Behind the contact disc of a pump plug, 52 bare solder cups project 4.5 mm, and this part must insulate them from each other for a 1,500 V AC test and steady their wires. The cups are 2.5 mm across at 4.5 mm radius (four, from 45 degrees) and 1.8 mm across at 11.1 mm (21) and 14.5 mm (27), both rings evenly spaced from 0 degrees; the wires measure 2.0 mm over the insulation on the four, 1.35 mm on the first 20 of the inner ring and 1.0 mm on the rest. The space is a plastic ring of 32.4 mm bore and 8.5 mm length, closed behind by a metal nose with a 31.4 mm opening; the wires are threaded through before soldering, the plug sees 0 to 60 C, and 2,000 a year are wanted.

The part has to slide along 52 wires and then over their soldered cups, so it is one block of moulded polychloroprene, which stretches over a bead of solder and closes again. Heat-shrink tubing would mean 52 pieces to place in each plug.

Every hole has two diameters. The first 5 mm has the diameter of the cup, 2.5 or 1.8 mm, and covers it with 0.5 mm to spare. The last 3.5 mm is 0.1 mm smaller than the insulation, so the rubber grips each wire and no bare conductor can touch its neighbour. Between the closest cups 1.5 mm of rubber remains, and 0.8 mm outside the outer ring.

The block fills the plastic ring, 32.4 mm across and 8.5 mm long. The metal nose overlaps its edge by 0.5 mm all round and keeps it from backing off the cups.

The part in FreeCAD (millimetres):

```python
"""Wire grommet. It slides over the soldered cups, and closes on the insulation behind them.

The back of the contact disc is at z = 14, and z runs from there toward the metal nose.
"""

import FreeCAD as App
import Part
from FreeCAD import Vector
from math import cos, radians, sin

PLAY = 0.1
EDGE = 0.5
SIGNAL, POWER = (1, 1.8, 2.3, 1.1), (1.6, 2.5, 3, 1.7)
WIRES = {16: (2, POWER), 20: (1.35, SIGNAL), 24: (1, SIGNAL)}  # gauge: diameter over the insulation, and contact
SOCKET_L = 10
SOCKET_TAIL = 5.5
SOCKET_Z = 3
CARRIER_END = 14
FOLLOWER_BORE = 32.4
NOSE_Z = 22.5
SOCKET_RINGS, POWER_RING = [(11.1, 21), (14.5, 27)], 4.5  # radius and count; over 3 mm lie round each power socket


def polar(r, angle, z=0):
    return Vector(r * cos(radians(angle)), r * sin(radians(angle)), z)


SIGNAL_SOCKETS = [polar(r, 360 * k / n) for r, n in SOCKET_RINGS for k in range(n)]
POWER_SOCKETS = [polar(POWER_RING, 45 + 90 * k) for k in range(4)]
CUP_Z = SOCKET_Z + SOCKET_L + SOCKET_TAIL
AXES = ("X1", "Y1", "X2", "Y2", "Z")
MOTOR = [(phase, 16, colour, 6) for phase, colour in zip("UVW", ("red", "white", "black"))]
BEARINGS = [(f"MAG_{axis}{side}_{leg}", 20, "blue", 1.5) for axis in AXES for side in "PN" for leg in "AB"]
SENSORS = [(f"{pair}_{leg}", 24, "grey", 0.05) for pair in [f"POS_{axis}{side}" for axis in AXES for side in "PN"] + ["EXCITE", "SPEED", "TEMP", "IDENT"] for leg in "AB"]
EARTH = ("PE", 16, "green-yellow", 0)
MAIN = MOTOR + [EARTH] + BEARINGS + SENSORS


def rod(d, z0, z1, place=Vector(0, 0, 0)):
    """A round step along z."""
    return Part.makeCylinder(d / 2, z1 - z0, place + Vector(0, 0, z0))


def bore(shape, places, d, z0, z1):
    return shape.cut([rod(d, z0, z1, place) for place in places])


grommet = rod(FOLLOWER_BORE, CARRIER_END, NOSE_Z)
for gauge, (d, contact) in WIRES.items():
    places = [place for place, net in zip(POWER_SOCKETS + SIGNAL_SOCKETS, MAIN) if net[1] == gauge]
    grommet = bore(grommet, places, contact[1], CARRIER_END, CUP_Z + EDGE)
    grommet = bore(grommet, places, d - PLAY, CARRIER_END, NOSE_Z)

result = grommet
Part.show(result)
```
